- Blocks a light beam as soon as a chamber's lid lifts, by spring alone, and works a safety switch.
- Datum: middle of a fixed 5 mm rod; x right, y up, z to the rear along the rod. It turns between ears at z = ±56.4, whose tops are at y = 5.
- Beam: at (71, -5), up to 22 mm across. It can be blocked only in the slot from z = 53 to 58.
- The chamber fills x > 21 between z = -53 and 53. The bench is at y = -45.
- Lid shut: a 4 mm button at x = 25, z = -62 holds the part down at y = 9. It rises at least 10 mm.
- Lid shut: a switch plunger at x = 25, z = 61.6 must be held down to y = 7.5.
- A 4 mm stop pin at (14.3, -24.6) reaches from the rear ear to z = 44. The return spring hooks on it at z = 46 and pulls with 1.2 to 1.6 N.
- 1,000 a year.

Button and beam lie at opposite ends of the chamber, so the part is a U that reaches round its flank: a web to the left of the rod and a leg at each end. Both legs turn on the rod in 5.2 mm holes.

The rear leg runs in the slot and ends in a 25 mm disc, 1.5 mm larger all round than the light. With the lid shut, the disc hangs about 24 mm lower, clear of the beam and 3.5 mm above the bench. A heel on the same leg meets the stop pin after 20 degrees, with the disc centred on the beam.

Tabs bent outward from both legs, with their tops at y = 9, meet the button and the switch. The spring hooks into the web and pulls 8 to 9 mm off the rod's axis, which gives about 11 N mm at its weakest. The disc weighs 2 g and takes about 1.4 N mm of that, the whole part about 2.5 N mm.

One 1.5 mm aluminium sheet, laser cut, bent and anodised black, makes it all.

The part in CadQuery (millimetres):

```python
"""Shutter. The front leg has the treadle, the rear one the blade, the heel and a tab for the switch; x points to the rear along the rod, y up and z to the right from the web's inner face; the rod's axis is at z = 8."""

from math import cos, radians, sin, sqrt
import cadquery as cq

AXIS_X = -70
CELL_Y = -145
BEAM_Z = 185
ROCKER = (-141, CELL_Y, 190)
ROD_D, SHUTTER_L, SHUTTER_H, SHUTTER_T, SHUTTER_BACK, SHUTTER_SWING, BLADE_D = 5, 112, 12, 1.5, 8, 20, 25
ROD_L = SHUTTER_L + 0.8
TREADLE_SPAN = (20, 35)
dx, dy, swing = AXIS_X - ROCKER[0], BEAM_Z - ROCKER[2], radians(-SHUTTER_SWING)
BLADE = (dx * cos(swing) - dy * sin(swing), dx * sin(swing) + dy * cos(swing))
HEEL, HOOK, HOOK_Y = (3, -28), (-SHUTTER_BACK - SHUTTER_T / 2, -3), ROD_L / 2 - 10

t, half, h, (near, far) = SHUTTER_T, SHUTTER_L / 2, SHUTTER_H / 2, TREADLE_SPAN
top = SHUTTER_BACK + far

# Back and legs, a bent channel
inside = (
    cq.Workplane("XY")
    .box(SHUTTER_L - 2 * t, SHUTTER_H, top, centered=(True, True, False))
    .edges("|Y and <Z")
    .fillet(t)
)
body = (
    cq.Workplane("XY", origin=(0, 0, -t))
    .box(SHUTTER_L, SHUTTER_H, top + t, centered=(True, True, False))
    .edges("|Y and <Z")
    .fillet(2 * t)
    .cut(inside)
)
hook_hole = cq.Workplane("XY").center(HOOK_Y, HOOK[1]).circle(1).extrude(-t)
body = body.cut(hook_hole)

# Treadle and switch tab, bent outwards from the upper edges of the legs
bend_x, c = half + t, sqrt(0.5)
tab = (
    cq.Workplane("XY", origin=(0, 0, SHUTTER_BACK + near))
    .moveTo(half - t, h)
    .lineTo(half, h)
    .threePointArc((bend_x - t * c, h + t * c), (bend_x, h + t))
    .lineTo(half + 11, h + t)
    .lineTo(half + 11, h + 2 * t)
    .lineTo(bend_x, h + 2 * t)
    .threePointArc((bend_x - 2 * t * c, h + 2 * t * c), (half - t, h))
    .close()
    .extrude(far - near)
)
body = body.union(tab).union(tab.mirror("YZ"))

# Blade with its arm, and the heel, in the sheet of the rear leg
side = cq.Plane(origin=(half, 0, SHUTTER_BACK), xDir=(0, 0, 1), normal=(-1, 0, 0))
arm = (
    cq.Workplane(side)
    .polyline([
        (far - 8, -h),
        (BLADE[0] - 5, BLADE[1] - 5),
        (BLADE[0] + 3, BLADE[1] + 5),
        (far, h - 2),
    ])
    .close()
    .extrude(t)
)
blade = cq.Workplane(side).center(*BLADE).circle(BLADE_D / 2).extrude(t)
heel = (
    cq.Workplane(side)
    .center(HEEL[0] - 3, HEEL[1] / 2 - 2)
    .rect(6, 4 - HEEL[1])
    .extrude(t)
    .edges("|X")
    .fillet(2)
)
body = body.union(arm).union(blade).union(heel)

# Rod hole through both legs
rod_hole = cq.Workplane(side).circle((ROD_D + 0.2) / 2).extrude(SHUTTER_L)
result = body.cut(rod_hole)
```
